Eight infrared sensors look out through windows in the bumper of a robot vacuum cleaner. This part covers them all, hides them from view and lets their light through. It lies in a recess round the bumper's front, 24 mm high and 1.8 mm deep, whose floor has a radius of 153.3 mm at the lower edge and 153.1 mm at the upper. The recess ends on each side 5 mm ahead of the bumper's axis, with its upper corners rounded to 7 mm. The windows, about 11 mm high and up to 17 mm long, are centred 13 mm above the lower edge, at 9, 36, 66 and 84 degrees either side of the nose. A rubber strip below stands 1 mm proud of the bumper; stay behind it. Knocks on furniture reach 0.11 J. Yearly need: 50,000.

The cover must pass infrared, look black and survive knocks, so I choose PC with an infrared-passing dye. Acrylic would pass the light too, but it cracks more easily.

The band is 2 mm thick: 1.8 mm fills the recess and 0.2 mm stands proud, well behind the rubber strip. Along its upper and lower edges it is 0.1 mm smaller than the recess. At the two ends that would be too little: mouldings hold their length to about 0.1%, or 0.24 mm on each 238 mm half, and the recess varies as much, so a long band in a short recess would be up to 0.38 mm too long at each end and would not seat. Each end therefore has a gap of 0.5 mm, which takes up the whole 0.48 mm; the band still reaches almost 4 mm past the last windows.

It is bonded in, with the bumper's wall behind it taking the knocks, except at the eight windows. There the band takes them alone: notched PC needs about 600 J/m to break, so 1.2 J at 2 mm, some ten times the 0.11 J.

It spans just under a half circle, so it pushes on from the front without being sprung open. Its faces lean by 0.6 degrees like the bumper's, which is also the draft for the mould.

Each half is about 238 mm long. Gated at the nose, the plastic flows 238/2 = 119 times the wall thickness. From one end it would be twice that, too far for PC at this thickness. The parting line runs along the lower edge.

CAD program (CadQuery, mm):

```python
"""Sensor band. The z axis is the bumper's axis and the nose points to -y; z = 0 is the floor, 34.5 below the recess's lower edge."""

from math import radians, tan
import cadquery as cq

DRAFT = 0.6
SLOPE = tan(radians(DRAFT))
FAR = 200
BUMPER_R = 155
BUMPER_Z = 26.5
BAND_Z = (34.5, 58.5)
BAND_END = -5


def bumper_face(z):
    return BUMPER_R + 0.2 - (z - BUMPER_Z) * SLOPE


def inlay(heights, deep, proud, gap, corner, short=0):
    """What lies in a recess of the bumper's face, or with a gap of 0 the recess; each end is cut back by short as well."""
    low, high, end = heights[0] + gap, heights[1] - gap, BAND_END - gap - short
    ring = (
        cq.Workplane("YZ")
        .polyline([
            (bumper_face(low) - deep, low),
            (bumper_face(low) + proud, low),
            (bumper_face(high) + proud, high),
            (bumper_face(high) - deep, high),
        ])
        .close()
        .revolve(360, (0, 0, 0), (0, 1, 0))
    )
    front = (
        cq.Workplane("YZ")
        .workplane(offset=-FAR)
        .polyline([(-FAR, low - 1), (end, low - 1), (end - 0.3, high), (-FAR, high)])
        .close()
        .extrude(2 * FAR)
        .edges("|X").edges(">Z").edges(">Y")
        .fillet(corner)
    )
    return ring.intersect(front)


result = inlay(BAND_Z, 1.8, 0.2, 0.1, 7, 0.4)  # the gap of 0.5 at each end takes up what band and recess vary in length
```
